A boring carriage slides along two square beams. On the inner side of the far beam it needs an upright wall that guides it sideways and holds the piece that keeps it from lifting.

- Datum: the beam's axis, and the middle of the 300 mm slide. The beam is 98 mm square.
- The wall's beam side lies 59.5 mm from the axis. It carries two bronze pads at mid-height, 105 mm each way from the middle, each on two M6 screws 35 mm apart.
- A top plate joins it 55 mm above the axis.
- The keeper, a bar 130 mm long and 30 mm high, reaches under the beam. Its centre is 74 mm below the axis and 25 mm rearward, and three M12 screws 35 mm apart hold it.
- The keeper may be forced down with 49 kN. Its screws must not carry shear.
- Five a year; welded into the carriage.

To keep shear off the screws, the keeper stands on the flank of a groove. The groove is 4 mm deep and 30.2 mm high for the 30 mm bar. At 49 kN its lower flank bears 49,000 / (4 x 130) = 94 MPa.

The plate is 25 mm thick, so 21 mm stay behind the groove for the M12 threads. It is 300 mm long and reaches only 55 mm below the axis, except where the keeper sits. There a 130 mm wide tab goes down to 97 mm, and 20 mm haunches spread its load into the plate. The tab sits 25 mm rearward, as the keeper does.

All holes go right through, so they are easy to tap. The plate is flame-cut from S355. The groove and the keeper's threads are cut only after the carriage is welded and stress-relieved, because welding would move them.

The part in FreeCAD (millimetres):

```python
"""Far cheek.

The finished part's origin is level with the beam's axis and in the middle of the slide, but on the face away from the beam, 84.5 from the axis.
x points forward, y up and z toward the beam.
"""

import FreeCAD as App
import Part
from FreeCAD import Vector

BEAM_STOCK = 100
WAY_STOCK = 1
BEAM = BEAM_STOCK - 2 * WAY_STOCK
SLIDE_X = -35
SLIDE_L = 300
SLIDE_PLAY = 0.15
PAD_T = 8
PAD_PITCH = 35
PAD_SPREAD = 105
PAD_SEAT_DEPTH = 2
SHIM_T = 2  # under the pads on this wall and on the keeper, chosen from 0.5 to 4 to set the play and take up wear
CHEEK_T = 25
CHEEK_EDGE = -55
CHEEK_BOTTOM = -97
CHEEK_HAUNCH = 20
TOP_Z = BEAM / 2 + SLIDE_PLAY + PAD_T - PAD_SEAT_DEPTH
KEEPER_X = -10
KEEPER_L = 130
KEEPER_H = 30
KEEPER_PITCH = 35
KEEPER_LEDGE, KEEPER_PLAY = 4, 0.2  # it stands on the flank of a groove in the cheek, so its screws carry no shear
PAD_HOLES = [x + dx for x in (-PAD_SPREAD, PAD_SPREAD) for dx in (-PAD_PITCH / 2, PAD_PITCH / 2)]

KEEPER_Z = -(BEAM / 2 + SLIDE_PLAY + PAD_T + SHIM_T + KEEPER_H / 2)
KEEPER_HOLES, CHEEK_TAB = [-KEEPER_PITCH, 0, KEEPER_PITCH], SLIDE_X - KEEPER_X


def cheek_outline(tab):
    points = [
        (tab + KEEPER_L / 2, CHEEK_BOTTOM),
        (tab + KEEPER_L / 2, CHEEK_EDGE - CHEEK_HAUNCH),
        (tab + KEEPER_L / 2 + CHEEK_HAUNCH, CHEEK_EDGE),
        (SLIDE_L / 2, CHEEK_EDGE),
        (SLIDE_L / 2, TOP_Z),
        (-SLIDE_L / 2, TOP_Z),
        (-SLIDE_L / 2, CHEEK_EDGE),
        (tab - KEEPER_L / 2 - CHEEK_HAUNCH, CHEEK_EDGE),
        (tab - KEEPER_L / 2, CHEEK_EDGE - CHEEK_HAUNCH),
        (tab - KEEPER_L / 2, CHEEK_BOTTOM),
    ]
    return Part.Face(Part.makePolygon([Vector(x, y, 0) for x, y in points + points[:1]]))


def make_cheek():
    cheek = cheek_outline(CHEEK_TAB).extrude(Vector(0, 0, CHEEK_T))
    # the groove runs out through both sides of the tab and up to the front face
    cuts = [Part.makeBox(SLIDE_L, KEEPER_H + KEEPER_PLAY, KEEPER_LEDGE, Vector(-SLIDE_L / 2, KEEPER_Z - KEEPER_H / 2, CHEEK_T - KEEPER_LEDGE))]
    cuts += [Part.makeCylinder(6 / 2, CHEEK_T + 2, Vector(x, 0, -1)) for x in PAD_HOLES]
    cuts += [Part.makeCylinder(12 / 2, CHEEK_T + 2, Vector(CHEEK_TAB + x, KEEPER_Z, -1)) for x in KEEPER_HOLES]
    for tool in cuts:
        cheek = cheek.cut(tool)
    return cheek.removeSplitter()


result = make_cheek()
Part.show(result)
```
